In a hollow robot drive, eight wires in a braid must pass along the axis without touching the rotor, and the slow output's angle must be brought back to a sensor at the far end. From the gear's output face, the output flange offers a 10 mm H7 bore from 4 mm in front to 1.8 mm behind; the rotor shaft, 13 mm in bore and turning at 3,000 rpm, runs from 2.3 to 86.6 mm. A 10×15×4 mm ball bearing sits at 87.2 mm, then an encoder collar of 10 mm bore from 92 to 97 mm, in the hole of a circuit board that ends at 96.6 mm. The load is only the twist of the wires, and 1,000 are needed a year.

One light tube can do both jobs if it is fixed at the output and steadied at the far end. I turn it from 6061-T6 tube of 7/16 inch (11.1 mm) with a 1.5 mm wall.

The middle keeps the stock's outside and runs 0.9 mm clear of the rotor shaft all round. The 8.1 mm bore takes the braid.

The front end is turned to 10.03 mm and pressed into the flange up to the shoulder, which sets its place along the axis. The rear is turned to 9.99 mm from 86.2 mm on, so that the bearing and the encoder collar slide on. About 0.9 mm of wall is left there, enough because only the wires load it.

The tube ends 1 mm beyond the board, so the wires do not rub on the board's edge. The bore is chamfered at both ends for the same reason. Its length is 101 mm.

The model, in CadQuery:

```python
"""Output tube 20. Pressed into the output flange up to its shoulder. It carries the output's encoder ring back to the board, and keeps the wires off the rotor.
z runs toward the board, and the gear's output face lies at z = -29."""

import cadquery as cq

IN = 25.4
FIT = 0.01
TUBE_OD, TUBE_WALL, TUBE_END, TUBE_PRESS, TUBE_PROUD = 7 / 16 * IN, 1.5, 10, 0.03, 1
SEAL_WIDE = 3
SEAL_BOSS_HIGH = 4.8
OUTPUT_T = 4
PLATE_T = 11
CASE_WALL = 6
BOARD_PILLAR = 23
BOARD_T = 1.6
TUBE_BEARING = 15.2

# The drive's catalogue sizes, and the stations along its axis that follow from them.
length, stack, head = 29, 14, 5
stack_z = CASE_WALL + 1 + head
winding_end = stack_z + stack + head
plate_z = winding_end + 1
brake_z = plate_z + PLATE_T
board_z = brake_z + BOARD_PILLAR
output_z = -length - OUTPUT_T
seal_z = -length + SEAL_BOSS_HIGH - SEAL_WIDE

bore = TUBE_OD - 2 * TUBE_WALL
start = output_z + 0.5
neck = brake_z + TUBE_BEARING - 1
end = board_z + BOARD_T + TUBE_PROUD

result = (
    cq.Workplane("XY", origin=(0, 0, start))
    .circle((TUBE_END + TUBE_PRESS) / 2)
    .extrude(seal_z - start)
    .faces(">Z").workplane()
    .circle(TUBE_OD / 2)
    .extrude(neck - seal_z)
    .faces(">Z").workplane()
    .circle((TUBE_END - FIT) / 2)
    .extrude(end - neck)
    .faces("<Z or >Z").edges()
    .chamfer(0.3)
    .faces(">Z").workplane()
    .hole(bore)
    .faces("<Z or >Z").edges(cq.selectors.RadiusNthSelector(0))
    .chamfer(0.4)
)
```
